Between a toy robot's head and shoulders sits a visible neck that turns with the head, 30 degrees each way. 100,000 a year.

Datum: neck axis at the shoulder panel's flat top; z up, in mm.

- The panel has an 18.25 bore and is 3.2 thick there.
- Under it, on the neck, lies a foam washer, 18 inside and 22 outside, working at 1.4 thick.
- A 2 thick keeper plate closes the neck from below at z −4.6. Its two 2.5 screw holes are 5.8 to each side of the axis.
- The head's slightly curved underside lies about 7.5 above the panel. It has two sockets, 4.7 across, 12.3 to each side, with seats at z 9.5 under a 2 thick floor.
- All screws are 2.2 × 6.5, thread-forming.
- A passage of 7 × 9.4 for a lead's plug must run through the middle.
- Load: 70 N sideways, 67.5 above the datum. Drops from 850 mm.

The neck has to be a bearing, a cable duct and a visible box at once. I make it one ABS injection moulding: a box 34 × 42 mm at its foot, open at the top, with a hollow spigot below.

The spigot is 17.95 mm across, to turn in the 18.25 mm bore. Only a 22 mm thrust ring touches the panel's top; the box's foot stays 0.45 mm clear and can't scrape it. The sideways pull gives 70 × 0.0675 = 4.7 N m. On the spigot's section, 17.95 mm outside and 14.8 inside, that is at most 16 MPa.

Two bosses for the keeper's screws merge into the spigot's wall and leave 7 mm between them for the plug. Two more rise to the head's seats, each on a 1 mm rib. Each screw passes 2 mm of plate or floor and has 4.5 mm of thread.

The upper edge follows the head's underside with a 0.15 mm gap. The sides widen upwards by 1 degree for the draw.

The part in CadQuery (millimetres):

```python
"""Neck collar. The origin is the robot's, on the floor midway between the axles, and the nose points to -y; the brief's datum lies at (0, -10, 67.5)."""

import math
import cadquery as cq

WALL = 1.6
SHELL = 1.5
RIB = 1.0
DRAFT = 0.6
PILOT = 1.75
PILOT_DEPTH = 7
BOSS = 4.4
NECK_WASHER = (18, 22)
TOP_Z = 67.5
NECK_Y, NECK_W, NECK_FRONT, NECK_BACK, NECK_CORNER, COLLAR_LIFT = -10, 34, -32.4, 9.6, 7, 0.45
SPIGOT_D = NECK_WASHER[0]
SPIGOT_Z = 62.9
NECK_SCREW_X = 5.8
HEAD_SCREW_X = 12.3
HEAD_SEAT_Z = 77
FACE_R = 230
FACE_Z = 92
HEAD_CROWN, HEAD_TUCK = 1.3, (0.2, 2.5)  # how far the corners fall back: in height, and in width below and above
HEAD_ROWS = ((-42, 28, 83, 129, 14, 0), (-37.2, 33.7, 77.6, 134.1, 14, 1), (-35, 35.7, 75, 136, 14.5, 1), (-31, 36.1, 74.5, 136.3, 14, 1), (-14, 35.55, 74.9, 135.9, 14, 0.3),
             (4, 35.2, 75.8, 134.2, 15, 0), (18, 34.1, 77.8, 130.2, 15, 0), (25.7, 32.6, 81.6, 127.6, 15, 0), (27.5, 26, 88, 121, 10, 0), (28.2, 16, 98, 111, 4, 0))
BROW_ROUNDS = (0, 5, 5, 5, 5, 2, 0.5, 0, 0, 0)  # row by row, the upper corners are so much longer than the lower ones
Z = cq.Vector(0, 0, 1)
SIDES = (1, -1)


def tan(degrees):
    return math.tan(math.radians(degrees))


def post(at, way, d, length, draft=DRAFT):
    """A drafted boss, or the pin that cores a hole: d across at its tip `at`, growing along `way`."""
    return cq.Solid.makeCone(d / 2, d / 2 + length * tan(draft), length, cq.Vector(at), way)


def rib(x, y, z, size, draft=DRAFT):
    """A drafted box standing on (x, y, z): the size holds at its tip, which points up."""
    length, width, height = size
    grow = 2 * height * tan(draft)
    return cq.Workplane("XY", origin=(x, y, z)).rect(length + grow, width + grow).extrude(height, taper=draft)


def raised(outline, height, draft=DRAFT):
    """The upper end of an outline drawn upwards, narrowed by the draft (grown, if that is negative)."""
    return outline.offset2D(-height * tan(draft), "intersection")[0].translate(Z * height)


def splined(outline):
    """The outline with its left side and the two corners there as splines."""
    return cq.Wire.assembleEdges([e.transformGeometry(cq.Matrix()) if e.Center().x < -10 else e for e in outline.Edges()])


def eased(points, steps=3):
    """Points on the cubic B-spline of a control polygon, from its first corner to its last."""
    p = [points[0] * 2 - points[1], *points, points[-1] * 2 - points[-2]]
    weights = [((1 - t) ** 3, 3 * t ** 3 - 6 * t * t + 4, -3 * t ** 3 + 3 * t * t + 3 * t + 1, t ** 3) for t in (k / steps for k in range(steps))]
    return [(a * w[0] + b * w[1] + c * w[2] + d * w[3]) / 6 for a, b, c, d in zip(p, p[1:], p[2:], p[3:]) for w in weights] + [points[-1]]


def closed(ring):
    """A half ring with its two mirrored neighbours."""
    return [cq.Vector(-ring[1].x, ring[1].y, ring[1].z), *ring, cq.Vector(-ring[-2].x, ring[-2].y, ring[-2].z)]


def skin(cage, steps=3):
    """The smooth solid of a control cage: half rings from x = 0 round to x = 0, the first and the last one flat."""
    wires = []
    for ring in zip(*(eased([cq.Vector(p) for p in column], steps) for column in zip(*cage))):
        p = closed(ring)
        points = [(a + b * 4 + c) / 6 for a, b, c in zip(p, p[1:], p[2:])]
        half = cq.Edge.makeSpline(points, tangents=[(p[2] - p[0]) / 2, (p[-1] - p[-3]) / 2], parameters=list(range(len(points))), scale=False)
        wires.append(cq.Wire.assembleEdges([half, half.mirror("YZ")]))
    return cq.Solid.makeLoft(wires)


def pilot(mouth, way, depth=PILOT_DEPTH):
    """The hole for a thread-forming screw, with its lead-in."""
    mouth = cq.Vector(mouth)
    lead_in = cq.Solid.makeCone(PILOT / 2 + 0.25, PILOT / 2, 0.3, mouth, way)
    return post(mouth + way * depth, way * -1, PILOT - depth * tan(0.5), depth, 0.5).fuse(lead_in)


def head_cage(rows, brows):
    low, top = HEAD_TUCK
    cage = []
    for (y, w, z0, z1, r, share), brow in zip(rows, brows):
        h, c, upper = z1 - z0, HEAD_CROWN, r + brow
        ring = ((0, z0), (w / 4, z0), (w - low - r, z0 + 0.6 * c), (w - low, z0 + c), (w - low / 2, z0 + c + r), (w, z0 + 0.45 * h), (w, z0 + 0.55 * h),
                (w - 0.6 * top, z1 - c - upper), (w - top, z1 - c), (w - top - upper, z1 - 0.6 * c), (w / 4, z1), (0, z1))
        cage.append([(x, y + share * (x * x + (z - FACE_Z) ** 2) / (2 * FACE_R), z) for x, z in ring])
    return cage


def collar_outline(z):
    half = NECK_W / 2
    wire = (
        cq.Workplane("XY", origin=(0, 0, z))
        .moveTo(-half, NECK_FRONT + 3)
        .threePointArc((0, NECK_FRONT), (half, NECK_FRONT + 3))
        .lineTo(half, NECK_BACK)
        .lineTo(-half, NECK_BACK)
        .close()
        .val()
    )
    return wire.fillet2D(NECK_CORNER, wire.Vertices())


def make_neck_collar():
    foot, floor = TOP_Z + COLLAR_LIFT, TOP_Z + COLLAR_LIFT + SHELL
    outer = collar_outline(foot)
    inner = collar_outline(floor).offset2D(-WALL)[0]
    collar = (
        cq.Workplane(obj=cq.Solid.makeLoft([outer, splined(raised(outer, 11, -1))]))
        .faces("<Z").edges().chamfer(0.5)
        .cut(cq.Workplane(obj=cq.Solid.makeLoft([inner, raised(inner, 11, -1)])))
        .cut(cq.Workplane(obj=skin(head_cage(HEAD_ROWS, BROW_ROUNDS))).translate((0, 0, -0.15)))
    )
    # thrust ring, hollow spigot, and bosses with their gussets
    collar = (
        collar
        .union(cq.Workplane("XY", origin=(0, NECK_Y, TOP_Z)).circle(SPIGOT_D / 2 + 2).extrude(1))
        .union(cq.Workplane(obj=post((0, NECK_Y, SPIGOT_Z), Z, SPIGOT_D - 0.05, TOP_Z - SPIGOT_Z)))
        .faces("<Z").edges().chamfer(0.3)
        .cut(cq.Workplane(obj=post((0, NECK_Y, SPIGOT_Z), Z, SPIGOT_D - 2 * WALL, 7)))
    )
    for s in SIDES:
        collar = (
            collar
            .union(cq.Workplane(obj=post((s * NECK_SCREW_X, NECK_Y, floor), Z * -1, BOSS, floor - SPIGOT_Z)))
            .union(cq.Workplane(obj=post((s * HEAD_SCREW_X, NECK_Y, HEAD_SEAT_Z), Z * -1, BOSS, HEAD_SEAT_Z - floor + 0.5)))
            .union(rib(s * HEAD_SCREW_X, NECK_Y, floor - 0.5, (RIB, 12, 4.5)))
            .cut(cq.Workplane(obj=pilot((s * NECK_SCREW_X, NECK_Y, SPIGOT_Z), Z)))
            .cut(cq.Workplane(obj=pilot((s * HEAD_SCREW_X, NECK_Y, HEAD_SEAT_Z), Z * -1, 6.5)))
        )
    return collar


result = make_neck_collar()
```
